A six-wheel field rover hangs its two middle wheels on swinging motor pods. This part carries both pods and joins the frame sections before and behind it.

Datum: middle of the top face; x across, y fore and aft, z up.
- Pods pivot along y at x = ±30, z = -27, on 6 mm bushes through both end walls. They need 67.4 mm between the walls.
- Each pod, with a body 30 mm round and a fin above it, swings up through the top outboard of x = ±20. There the fin stops, pushing inward with 90 N.
- Lower stops press up at x = ±19, y = ±24.
- Neighbouring sections bear at y = ±36, with M4 bolts at x = ±52, z = -17.
- Motor leads and plugs pass along y at x = 0, z = -16, through 14 mm holes in the plastic plates that lie against both walls. The walls need 16 mm there, to keep their edges off the leads.
- Spring anchors: M3 at (±9, 10). Deck spacers: M3 at (±50, 25).
- User brackets: 4 mm holes, 10 mm pitch.
- Up to 100 N on each pivot hole.
- Wet soil; 500 a year.

The pivots need two parallel walls and the spacers a level top, so one inverted U does both. It is punched from 2 mm 5052 aluminium, folded and anodised against wet soil.

Outside length is 72 mm, which leaves 68 mm between the walls and 0.6 mm of end float for the pods. The walls are 38 mm deep, so 7.9 mm of metal remains below each 6.2 mm pivot hole. Bearing pressure is 100 N / (6 x 2 mm) = 8 MPa.

The top is cut away 40 mm wide above each pod, 5 mm clear of the body on either side. What remains is a 40 mm bridge, whose edges at x = ±20 are the upper stops and whose middle takes the spring anchors. The strips along the walls take the lower stops. The grid leaves out its holes at (±20, ±25), so that these stops bear on whole sheet: a 4 mm hole there would lie 1.4 mm from the middle of the stop, and about three quarters of the stop's 2.5 mm width would fall over it. The walls have no grid row at z = -7 either: its holes' edges would lie 1 mm from the bend, where 2 mm sheet wants about 4 mm, and folding would pull them oval. The plastic plates against the walls would cover them anyway. The nearest hole to the bend is now the 16 mm one for the motor leads, 4 mm away. The lower corners are rounded to 8 mm.

The model, in CadQuery:

```python
"""Centre basket."""

import math
import cadquery as cq

SHEET = 2
BEND_R = 2
GRID, GRID_D = 10, 4  # mounting grid
CHASSIS_W = 120
DECK_Z = 130
SPACER_L = 25
BASKET_Z = DECK_Z - SHEET - SPACER_L  # the top face's height above the ground; the model has it at z = 0
BASKET_L, BASKET_H, BASKET_CORNER = 72, 38, 8
BRIDGE_W, NOTCH_L = 40, 40  # a basket's top is cut away above each pod
PIVOT_X = 30
PIVOT_Z = 76
PIVOT_HOLE = 6.2
WALL_ROWS = [PIVOT_Z + k * GRID for k in range(2)]  # a third row would lie too near the bend
JOINT_X, JOINT_Z, JOINT_HOLE = 52, WALL_ROWS[1], 4.5
TRUNK_Z = 87
TRUNK_HOLE = 16
M3_HOLE = 3.4
ANCHOR = (9, 10)
STOP_X, STOP_Y, STOP_W = 19, 24, 2.5  # the pods' lower stops press up here


def row(count):
    return [(k - (count - 1) / 2) * GRID for k in range(count)]


def perforated(xs, ys, special=(), free=()):
    """Holes (x, y, d): the grid, less what the special holes and the free fields (x, y, width, height) displace."""
    grid = [(x, y, GRID_D) for x in xs for y in ys
            if all(math.hypot(x - a, y - b) >= (d + GRID_D) / 2 + SHEET for a, b, d in special)
            and all(abs(x - a) >= (w + GRID_D) / 2 + SHEET or abs(y - b) >= (h + GRID_D) / 2 + SHEET for a, b, w, h in free)]
    return grid + list(special)


def sized(points, d):
    return [(x, y, d) for x, y in points]


PIVOTS = [(s * PIVOT_X, PIVOT_Z) for s in (1, -1)]
JOINT_HOLES = [(s * JOINT_X, JOINT_Z, JOINT_HOLE) for s in (1, -1)]
WALL_COLUMNS = [-JOINT_X, *row(9)[::2], JOINT_X]
NOTCHES = [(s * CHASSIS_W / 2, 0, CHASSIS_W - BRIDGE_W, NOTCH_L) for s in (1, -1)]
STOPS = [(sx * STOP_X, sy * STOP_Y, STOP_W, STOP_W) for sx in (1, -1) for sy in (1, -1)]  # kept free of grid holes
CENTRE_TOP_HOLES = perforated(row(11), row(6), [(s * ANCHOR[0], ANCHOR[1], M3_HOLE) for s in (1, -1)], NOTCHES + STOPS)
INNER_WALL_HOLES = perforated(WALL_COLUMNS, WALL_ROWS, [*sized(PIVOTS, PIVOT_HOLE), *JOINT_HOLES, (0, TRUNK_Z, TRUNK_HOLE)])


def discs(holes, plane="XY", less=0):
    """The holes' circles, their second coordinate counted from less."""
    circles = cq.Workplane(plane)
    for x, y, d in holes:
        circles = circles.moveTo(x, y - less).circle(d / 2)
    return circles


def bent_block(width, height, radius):
    """A block along x that stands on the basket's lower edge, its two long upper edges rounded."""
    return (
        cq.Workplane("XY", origin=(0, 0, -BASKET_H))
        .box(CHASSIS_W, width, height, centered=(True, True, False))
        .edges("|X and >Z")
        .fillet(radius)
    )


notches = (
    cq.Workplane("XY")
    .pushPoints([(x, y) for x, y, _, _ in NOTCHES])
    .box(CHASSIS_W - BRIDGE_W, NOTCH_L, 4 * SHEET)
)

result = (
    bent_block(BASKET_L, BASKET_H, BEND_R + SHEET)
    .cut(bent_block(BASKET_L - 2 * SHEET, BASKET_H - SHEET, BEND_R))
    .edges("|Y and <Z")
    .fillet(BASKET_CORNER)
    .cut(notches)
    .cut(discs(CENTRE_TOP_HOLES).extrude(-SHEET))
    .cut(discs(INNER_WALL_HOLES, "XZ", BASKET_Z).extrude(BASKET_L, both=True))
)
```
